Design the holder for one of two battery packs on a prosthesis's wristband. It hinges on the controller's case and carries the strap. Datum: centre of the pack's underside; X to the wrist, Y to the case, Z outward.

- Pack 58 x 42 x 8 mm. Notches start 1.5 mm up: one 12.6 mm wide and 1.1 deep at the wrist end, open at the top; two 5.6 mm wide and 1.8 deep at the rear, at Y ±12, up to 4 mm.
- Contact block 8 x 3 x 1.6 mm at X 6, level with the pack's underside. Its two wires cross the hinge at X 0 and need slack.
- Hinge pin, 2 mm, at Y 18, Z -3.8; the case's lugs, 4.6 mm in diameter, fill X ±12 to ±20.
- The case's lower edge runs at Y 20.5, Z -2.5. From there, towards +Y, its wall climbs outward at 33 degrees to Y and its floor falls inward at 57. Stop the swing on them at 20 degrees out and 25 in.
- Rubber bungs stand 0.6 mm out of the case's floor at X -5; the nearest, 4.5 mm wide, sits at Y 23.2, Z -6.7.
- Strap pin, 2 x 40 mm, at Y -23.8, Z -5.3; strap 32 mm wide, centred at X 8, its eye 4.6 mm in diameter.

The pack changes by hand, and one put in backwards must not connect. Sweat, knocks. 200 a year.

Hinge, spring catch, wire ways and strap eye in one piece, 200 times a year: I print it in PA12, which is tough and springy enough for the catch.

The tray has a 2.6 mm floor, of which 1 mm remains under the contacts, and a 2 mm rim with 0.3 mm play. Two toes on the rear wall enter the pack's notches; the wall leans back 8 degrees, so the pack tilts in. A reversed pack has no notches there, rides on the toes and misses the off-centre contacts.

The catch sits on a beam 36 mm long, 4.6 high and 1.3 thick, held at both ends. The catch stiffens the middle 12 mm, so l = 12 mm bends on each side, and moving the barb 0.8 mm straight out would take 16 N (24EIδ/l³, E = 1700 MPa). But a nail pushes at the catch's top, 5.3 mm above the beam's middle, and twists the beam too. At the barb, 2.4 mm above the middle, each newton gives 0.050 mm by bending and 0.046 by twist (5.3 x 2.4 x l/2GJ, G = 600 MPa, J = 2.8 mm⁴), so 0.8 mm takes about 8 N. The catch and the beam's ends give a little as well, which lowers it further: a fingernail's work. A T-shaped stop ends its travel after 1 mm.

The hinge eye fills the gap between the lugs. A slanted face and a heel under the case stop the swing. A pocket in the floor stores the wires' slack, and a wing reaches down to the strap's pin.

The model, in build123d:

```python
"""The bay on the little finger's side. A tray with a rear wall, a sprung catch and a pocket for the contacts, between the hinge's eye and the strap's wing.

Drawn in its place on the wristband: origin on the arm's axis at the band's wrist end, X to the wrist, Z out through the case. BAY is the brief's datum.
"""

import math
from build123d import *

GLUE_PLAY = 0.1  # pin in nylon, pushed in dry and glued at its ends; the fitter clears each printed hole with its drill
PRINT_PLAY = 0.3  # beside a printed face
PIN_D = 2  # straps and bays
BAND_LENGTH = 62
CASE_WIDTH = 32
CASE_LOW = 25
BAY = Pos(-BAND_LENGTH / 2, -29.3, 9.2) * Rot(57, 0, 0)  # the floor of the bay on the little-finger side
BAY_FLOOR, BAY_RIM, BAY_RIM_HEIGHT, BAY_PLAY = 2.6, 1.5, 2, PRINT_PLAY
HINGE = BAY * Pos(0, 18, -3.8) * Rot(0, 90, 0)  # Z along the pin on which the bay swings
HINGE_EYE, HINGE_LUG = 23.4, 8  # the bay's eye, and the body's lug at each of its ends
HINGE_LUG_X = (HINGE_EYE + HINGE_LUG) / 2 + PRINT_PLAY
BATTERY_SIZE, BATTERY_EDGE_R = (58, 42, 8), 3.5
CATCH_WIDTH, CATCH_HEIGHT, CATCH_LIP = 12, 5.5, 1
CATCH_BARB, CATCH_LEDGE, CATCH_BEAM, CATCH_SPAN = 0.8, 1.5, 1.3, 36  # it lets go at about 6 N
CATCH_TRAVEL, TETHER_NECK, TETHER_HEAD = 1, (5, 3), (1.5, 7)  # a T in the floor stops it
BACK_WALL, BACK_LEAN = 4, 8  # the bay's rear wall, and the degrees by which the pack tilts in against it
TOE_SIZE, TOE_Y = (1.5, 5, 1.6), 12  # two toes hold the pack's rear; a pack turned round rides on them
CONTACT_SIZE = (8, 3, 1.6)
CONTACT_X = 6  # off centre, so that they miss the pads of a pack turned round
WIRE_WAY = 4
BOW_POCKET, U_TURN_R = (-5, 8, 2.5, 16), 4.5  # x and y of the pocket for the wires' slack, and the U-turn that swaps the two wires' sides on the way to their socket
SWING_OUT, SWING_IN, HEEL_REACH = 20, 25, 3.7  # degrees until the bay's edge lands on the case's wall, and its heel under the case's floor
STRAP_R, STRAP_Z, STRAP_X = 60, 33, -23  # the straps' arc
STRAP_ANGLE = 39
STRAP_WIDTH = 32
EYE_R, WING_X, STRAP_PIN_LENGTH = 2.3, (-56, -2), 40


def polar(radius, degrees):
    return radius * math.cos(math.radians(degrees)), radius * math.sin(math.radians(degrees))


def across(y):
    """The side view at y; its normal points to -Y."""
    return Plane.XZ.offset(-y)


LOW = (Align.CENTER, Align.CENTER, Align.MIN)


def on_strap(radius, degrees):
    """y and z of a point on the straps' arc; positive angles lie on the thumb side."""
    y, down = polar(radius, 90 - degrees)
    return y, STRAP_Z - down


length, width, height = BATTERY_SIZE
end, outer, hook, ledge = length / 2 + BAY_PLAY, BAND_LENGTH / 2, length / 2 - CATCH_BARB, CATCH_LEDGE + PRINT_PLAY
beam, neck = outer - CATCH_BEAM, outer - CATCH_BEAM - TETHER_NECK[0]
catch = [(beam, 0), (outer, 0), (outer, BAY_RIM_HEIGHT), (outer + CATCH_LIP, CATCH_HEIGHT - 1), (outer + CATCH_LIP, CATCH_HEIGHT), (outer - 1, CATCH_HEIGHT),
         (hook, ledge + 0.6), (hook, ledge), (beam, ledge)]
with BuildPart() as back:
    with BuildSketch(Plane.YZ.offset(-end)) as face:
        Rectangle(width, height, align=(Align.CENTER, Align.MIN))
        fillet(face.vertices().group_by(Axis.Y)[-1], BATTERY_EDGE_R)
    extrude(amount=-BACK_WALL)
    fillet([e for e in back.faces().sort_by(Axis.X)[0].edges() if e.center().Z > 0.1], 1.8)
    with BuildSketch(Plane.XZ):
        Polygon((-end, 0), (-end, height), (-end - height * math.tan(math.radians(BACK_LEAN)), height), align=None)
    extrude(amount=width, both=True, mode=Mode.SUBTRACT)
    with Locations(*((-end - 1, side * TOE_Y, ledge) for side in (1, -1))):
        Box(1 + BAY_PLAY + TOE_SIZE[0], *TOE_SIZE[1:], align=(Align.MIN, Align.CENTER, Align.MIN))
with BuildPart() as tray:
    with BuildSketch(Plane.XY.offset(-BAY_FLOOR)):
        with Locations((outer, 0)):
            RectangleRounded(outer + end + BACK_WALL, width + 2 * (BAY_PLAY + BAY_RIM), 3.5, align=(Align.MAX, Align.CENTER))
    extrude(amount=BAY_FLOOR + BAY_RIM_HEIGHT)
    with BuildSketch():
        with Locations((beam, 0)):
            RectangleRounded(beam + end + BAY_PLAY, width + 2 * BAY_PLAY, 0.8, align=(Align.MAX, Align.CENTER))
    extrude(amount=BAY_RIM_HEIGHT, mode=Mode.SUBTRACT)
    add(back.part)
    with Locations((0, width / 2 - 0.2)):  # no rim beside the case
        Box(2 * length, width, BAY_RIM_HEIGHT, align=(Align.CENTER, Align.MIN, Align.MIN), mode=Mode.SUBTRACT)
    with Locations((0, width / 2 - 3)):  # here the wires pass onto the hinge's eye
        Box(WIRE_WAY, width, 2 * BAY_FLOOR, align=(Align.CENTER, Align.MIN, Align.CENTER), mode=Mode.SUBTRACT)
    with BuildSketch():  # frees the catch's beam, and makes room for its T
        with Locations((beam, 0)):
            Rectangle(1, CATCH_SPAN, align=(Align.MAX, Align.CENTER))
            Rectangle(TETHER_NECK[0], TETHER_NECK[1] + 1, align=(Align.MAX, Align.CENTER))
        with Locations((neck + CATCH_TRAVEL, 0)):
            Rectangle(TETHER_HEAD[0] + CATCH_TRAVEL + 0.5, TETHER_HEAD[1] + 1, align=(Align.MAX, Align.CENTER))
    extrude(amount=-BAY_FLOOR, mode=Mode.SUBTRACT)
    with BuildSketch(Plane.XY.offset(-BAY_FLOOR)):
        with Locations((neck, 0)):
            Rectangle(*TETHER_NECK, align=(Align.MIN, Align.CENTER))
            Rectangle(*TETHER_HEAD, align=(Align.MAX, Align.CENTER))
    extrude(amount=BAY_FLOOR - 1)
    with BuildSketch(Plane.XZ):
        Polygon(*catch, align=None)
    extrude(amount=CATCH_WIDTH / 2, both=True)
eye, corner = on_strap(STRAP_R, -STRAP_ANGLE), [(BAY * Pos(0, -width / 2 + dy, z)).position for dy, z in ((0, -0.3), (1.5, -BAY_FLOOR + 0.3))]
with BuildPart() as bay:
    add(BAY * tray.part)
    split(bisect_by=Plane(HINGE * Rot(0, 0, SWING_OUT) * HINGE.inverse() * across(-CASE_WIDTH / 2).location), keep=Keep.TOP)  # the face that stops its swing
    with BuildSketch(Plane.YZ.offset(WING_X[0])):
        with Locations(eye):
            Circle(EYE_R)
        Polygon((corner[0].Y, corner[0].Z), (eye[0] - EYE_R + 0.1, eye[1]), (eye[0] + EYE_R - 0.1, eye[1]), (corner[1].Y, corner[1].Z), align=None)
    extrude(amount=WING_X[1] - WING_X[0])
    with Locations(Plane.YZ), Locations(eye):
        with Locations((0, 0, STRAP_X)):
            Cylinder(EYE_R + 0.5, STRAP_WIDTH + 2 * PRINT_PLAY, mode=Mode.SUBTRACT)
        with Locations((0, 0, STRAP_X - STRAP_PIN_LENGTH / 2)):
            Cylinder((PIN_D + GLUE_PLAY) / 2, BAND_LENGTH, align=LOW, mode=Mode.SUBTRACT)
    with BuildSketch(Pos(HINGE.position) * Rot(-SWING_IN, 0, 0) * Plane.YZ.offset(WIRE_WAY / 2).location):  # the heel, clear of wires and bungs
        rise = CASE_LOW - HINGE.position.Z
        Polygon((0, 0), polar(EYE_R - 0.1, -30), (HEEL_REACH, rise - 1), (HEEL_REACH, rise), (1, rise), align=None)
    extrude(amount=(HINGE_EYE - WIRE_WAY) / 2)
    with Locations(HINGE):
        Cylinder(EYE_R, HINGE_EYE)
        with Locations(*((0, 0, end * HINGE_LUG_X) for end in (1, -1))):
            Cylinder(EYE_R + PRINT_PLAY, HINGE_LUG + 2 * PRINT_PLAY, mode=Mode.SUBTRACT)
        Cylinder(PIN_D / 2 + 0.1, HINGE_EYE, mode=Mode.SUBTRACT)
    with BuildSketch(BAY):  # for the contacts and their wires
        with Locations((CONTACT_X, 0)):
            Rectangle(CONTACT_SIZE[0] + PRINT_PLAY, CONTACT_SIZE[1] + PRINT_PLAY)
        x0, x1, y0, y1 = BOW_POCKET
        with Locations((x0, y0)):
            RectangleRounded(x1 - x0, y1 - y0, 3, align=Align.MIN)
        with Locations((CONTACT_X, -y0), (CONTACT_X - 2 * U_TURN_R, -y0), (0, y1 - 1)):
            Rectangle(WIRE_WAY, 9, align=(Align.CENTER, Align.MIN))
        SlotArc(Pos(CONTACT_X - U_TURN_R, -y0) * Edge.make_circle(U_TURN_R, start_angle=180, end_angle=360), WIRE_WAY)
    extrude(amount=-CONTACT_SIZE[2], mode=Mode.SUBTRACT)

result = bay.part
```
